This piece closes the front of a target robot's welded, rainproof hull; 40 are needed a year. Measured forward from the hull's middle and up from the ground, it joins a floor ending at 340, underside at 148, and two aluminium side plates 388 apart. A deck gasket lies on it at height 550, from 351 to 378 forward. Two bumper feet, 92 wide and 56 high, bolt on at 460 forward, centred 145 either side at height 305, with M8 screws 32 either side of each centre. One foot may push with 3.5 kN; a separate bar behind the panel spreads that. The piece also carries a stop button, key switch and charging socket (22 mm fittings), an M16 antenna, two M16 cable glands, four M4 screws for a plate inside, and at least 1,000 mm² of air vents. A gutter behind the vents, its bottom at height 263, holds a filter against rain and must empty through their lowest holes.

One 4 mm 5052 sheet, laser-cut and bent four times, makes lip, slope, face, chin and floor strip, so the only seams are at its edges. It welds to the aluminium hull. The 35 mm top lip stays flat to about 381 forward, enough for the whole gasket. Below it the panel slopes at about 49 degrees, so that a person standing in front can see and reach the button, key and socket. The upright face gives the bumper feet a flat seat at 460. The chin runs back 63 mm over its 100 mm of height, down to the floor strip. The vents are 98 holes of 4 mm, about 1,230 mm². Their top row has 22 holes where the lower two have 38, because a full row would run under the bumper feet.

The part in build123d (millimetres):

```python
"""Hull nose. The origin lies on the ground under the hull's middle, and the front is toward -y."""

from build123d import *

CLEAR = {3: 3.4, 4: 4.5, 5: 5.5, 6: 6.6, 8: 9, 10: 11}
HULL_X, HULL_Y, WALL, WALL_BEND = 198, 460, 4, 5  # wall thickness
INSIDE = HULL_X - WALL
BELLY_Z, BELLY_Y, CHIN_Z, HULL_TOP = 148, 397, 248, 550
NOSE_CREASE, NOSE_TOP = 465, 385
FLOOR_Y, LIP = 340, 35
NOSE_LINE = [(LIP - NOSE_TOP, HULL_TOP), (-NOSE_TOP, HULL_TOP), (-HULL_Y, NOSE_CREASE), (-HULL_Y, CHIN_Z), (-BELLY_Y, BELLY_Z), (-FLOOR_Y, BELLY_Z)]
VENT_D, VENT_PITCH, VENT_Z, VENT_ROWS = 4, 8, 265, (38, 38, 22)
FITTING_DROP, LARGE_HOLE, SMALL_HOLE = 30, 22.3, 16.3  # 22.3 is the panel hole of IEC 60947-5-1
STOP_X, ISOLATOR_X, CHARGE_X, ANTENNA_X = 0, -112, -165, 141
GLAND_Z, FRONT_GLAND_X = 364, 155
NOSE_SCREWS = [(s * x, z) for x, z in ((104, 426), (91, 402)) for s in (1, -1)]
BUMPER_Z = 305
ARM_X = 145
ARM_SCREW_X = 32
RIGHT = (1, 0, 0)
LEFT = (-1, 0, 0)


def folded(plane, line, t, r):
    """The section of a sheet t thick that lies to the left of line, bent with the inside radius r."""
    points = [Vector(p) for p in line]
    ways = [(b - a).normalized() for a, b in zip(points, points[1:])]
    lefts = [Vector(-w.Y, w.X) for w in ways]
    other = [p + (m + n) * t / (1 + m.dot(n)) for p, m, n in zip(points, [lefts[0], *lefts], [*lefts, lefts[-1]])]
    with BuildSketch(plane) as s:
        with BuildLine():
            Polyline(*points, *other[::-1], close=True)
        make_face()
        for k in range(1, len(points) - 1):
            left = ways[k - 1].cross(ways[k]).Z > 0
            fillet(s.vertices().sort_by_distance(points[k])[0], r + t * left)
            fillet(s.vertices().sort_by_distance(other[k])[0], r + t * (not left))
    return s.sketch


def circles(plane, *sets):
    """Circles on a plane: each set is (diameter, centres)."""
    with BuildSketch(plane) as s:
        for diameter, centres in sets:
            with Locations(*centres):
                Circle(diameter / 2)
    return s.sketch


def slope(low, high, drop):
    """A plane on a sloping panel, drop below its upper edge; its z axis points outward."""
    (y0, z0), (y1, z1) = low, high
    up = Vector(0, y1 - y0, z1 - z0).normalized()
    x_dir = Vector(RIGHT if y1 > y0 else LEFT)
    return Plane(Vector(0, y1, z1) - up * drop, x_dir=x_dir, z_dir=x_dir.cross(up))


NOSE_SLOPE = slope((-HULL_Y, NOSE_CREASE), (-NOSE_TOP, HULL_TOP), FITTING_DROP)
ARM_HOLES = [(s * ARM_X + t * ARM_SCREW_X, BUMPER_Z) for s in (1, -1) for t in (1, -1)]

with BuildPart() as p:
    extrude(folded(Plane.YZ, NOSE_LINE, WALL, WALL_BEND), INSIDE, both=True)
    vents = [((k - (count - 1) / 2) * VENT_PITCH, VENT_Z + row * VENT_PITCH) for row, count in enumerate(VENT_ROWS) for k in range(count)]
    glands = [(s * FRONT_GLAND_X, GLAND_Z) for s in (1, -1)]
    extrude(circles(Plane.XZ.offset(HULL_Y), (VENT_D, vents), (SMALL_HOLE, glands), (CLEAR[8], ARM_HOLES), (CLEAR[4], NOSE_SCREWS)), -WALL, mode=Mode.SUBTRACT)
    extrude(circles(NOSE_SLOPE, (LARGE_HOLE, [(x, 0) for x in (STOP_X, ISOLATOR_X, CHARGE_X)]), (SMALL_HOLE, [(ANTENNA_X, 0)])), -WALL, mode=Mode.SUBTRACT)

result = p.part
```
